- Two battery packs lie side by side in a plastic cradle on an exoskeleton's back. This part holds them in, and gives the cables that cross them somewhere to be tied.
- Datum: the middle of the cradle's central rib, on its top face; x across, y along the packs.
- Packs: 70 × 180 mm, 0.9 kg each, from x = 7 to 77 on either side. Their tops lie 3.4 mm below the datum.
- Two foam pads, 108 × 10 × 5 mm, go between packs and clamp, centred on y = ±59.
- The rib has M4 threads at x = 0, y = ±35.
- Cables run along y at x = −32, 0 and 32, and must be tied near y = ±68.
- The back cover is 28.6 mm above the rib; the cables need most of that.
- Load: a jolt of 5 g away from the wearer.
- 30 a year. Mass counts.

It is a flat bridge over two packs, screwed down only in the middle. I laser-cut it from 2 mm 5052 sheet, with no bends, which leaves 26.6 mm for cables.

The plate is 112 × 156 mm. It covers the pads' full length and reaches past the tie points. Tightened onto the rib, it squeezes the 5 mm pads to 3.4 mm, so the packs cannot rattle. Two windows of 34 × 112 mm save weight and leave a central spine and a 22 mm strip at each end.

In a 5 g jolt each pack pushes with 44 N, about 30 mm from the middle. Two strips, counted 16 mm wide beside the tie slots, see about 62 MPa. The spine, 19.5 mm wide beside a screw hole, sees 44 N × 24 mm / 13 mm³ = 81 MPa, against a yield near 190.

Pairs of slots, 2.5 × 6 mm, leave six bridges 5.5 mm wide for cable ties, one at each crossing. The slots start just beyond the pads.

The model, in CadQuery:

```python
"""Battery clamp."""

import cadquery as cq

CLAMP_SCREW_Z = 35
TIE_Z = 68
LOOM_X = 32
CLEAR = {3: 3.4, 4: 4.5, 5: 5.5, 6: 6.6, 8: 9}
THICK = 2
BASE = (True, True, False)

plate = cq.Workplane("XY").box(2 * 56, 2 * (TIE_Z + 10), THICK, centered=BASE).edges("|Z").fillet(8)

windows = (
    cq.Workplane("XY")
    .pushPoints([(-29, 0), (29, 0)])
    .box(46 - 12, 2 * (TIE_Z - 12), THICK, centered=BASE)
    .edges("|Z")
    .fillet(6)
)

screws = (
    cq.Workplane("XY")
    .pushPoints([(0, -CLAMP_SCREW_Z), (0, CLAMP_SCREW_Z)])
    .circle(CLEAR[4] / 2)
    .extrude(THICK)
)

# bridges for cable ties
ties = (
    cq.Workplane("XY")
    .pushPoints([(x + dx, y) for x in (-LOOM_X, 0, LOOM_X) for dx in (-4, 4) for y in (-TIE_Z, TIE_Z)])
    .box(2.5, 6, THICK, centered=BASE)
    .edges("|Z")
    .fillet(1)
)

result = plate.cut(windows).cut(screws).cut(ties)
```
